When the crew lowers a drone's spray tank, something must centre its front corners between the side rails. Design that guide for one corner; turned over, it should serve the other.

Datum: the rail's flat inner face, at the centre of a group of four bolts.

- Bolts: M5, 23 mm fore and aft and 15 mm above and below the datum. Each has an 8 mm sleeve that stands 6 mm out of the rail, and a 9.5 mm head that bears beyond it.
- Tank: HDPE, with its corner cut at 45 degrees. At 22 mm above the datum this face, carried on, meets the plane of the rail 38.4 mm aft; at 22 mm below, 41.7 mm aft. At the upper height its flat ends 11.5 mm short of that plane and rounds into the tank's side.
- The tank is weighed in flight, so it must hang free at rest, with 1.5 to 5 mm of gap.
- In a turn the full tank may lean on the guide with 230 N.
- Pesticide and fertiliser.
- 800 a year.

The tank rubs past this piece at every cleaning, so I want a plastic that slides on HDPE and ignores the chemicals. Acetal bar, 25 mm thick and 44 mm high, needs only a saw and a few holes.

One end is mitred at 45 degrees to face the tank's corner. The gap is 2 mm at the upper edge and about 4.4 mm at the lower, because the tank tapers. It hangs free, yet can't wander far. A leaning tank meets the upper edge first, along about 21 mm, where its corner is flat; once a band 10 mm high bears, less the counterbore that opens into it, 230 N makes about 2 MPa.

Each bolt has an 8.1 mm hole for its sleeve and a 10.5 mm counterbore, 19 mm deep, for its head. That leaves a 6 mm floor, level with the sleeve's end, so the head bears on the sleeve and the plastic isn't crushed. Two counterbores break out through the mitre, but their floors stay whole and the heads lie sunk, out of the tank's way. The piece is the same above and below its middle, so it can be turned over for the other side.

The part in FreeCAD (millimetres):

```python
"""Tank guide. Centres the tank's front corner.

The origin is the middle of the guide's thickness, 12.5 mm inboard of the brief's datum:
the rail's face is x = 12.5, y points forward and z up. Drawn for the right-hand corner.
"""

import FreeCAD as App
import Part
from FreeCAD import Vector

X = Vector(1, 0, 0)
SIDES = (1, -1)
CRUSH_TUBE = {4: 6, 5: 8, 6: 10}  # the sleeve that each size of bolt clamps, through tube walls and plastic
LEG_Y = 238
LEG_BOLT_Y = 23
LEG_BOLT_Z = 15
TANK_Y = 50
GUIDE_H = 44
GUIDE_FLOOR = 6
TANK_GUIDE_T, TANK_GUIDE_END = 25, 32
GUIDE_NOSE = 152.5  # from the tank's middle; the guides' slanted ends stand 2 off its corners
TANK_GUIDE_HOLES = [
    (Vector(-TANK_GUIDE_T / 2, y, t * LEG_BOLT_Z), d, depth)
    for y in (LEG_BOLT_Y, -LEG_BOLT_Y)
    for t in SIDES
    for d, depth in ((10.5, TANK_GUIDE_T - GUIDE_FLOOR), (CRUSH_TUBE[5] + 0.1, TANK_GUIDE_T))
]
TANK_GUIDE_START = TANK_Y + GUIDE_NOSE + TANK_GUIDE_T / 2 - LEG_Y


def cut_holes(shape, holes):
    return shape.cut([Part.makeCylinder(d / 2, depth, at, X) for at, d, depth in holes])


half = TANK_GUIDE_T / 2
corners = [
    (-half, TANK_GUIDE_START + half),
    (half, TANK_GUIDE_START - half),
    (half, TANK_GUIDE_END),
    (-half, TANK_GUIDE_END),
]
points = [Vector(x, y, -GUIDE_H / 2) for x, y in corners]
profile = Part.Face(Part.makePolygon(points + points[:1]))
guide = profile.extrude(Vector(0, 0, GUIDE_H))
guide = cut_holes(guide, TANK_GUIDE_HOLES).removeSplitter()

result = guide
Part.show(result)
```
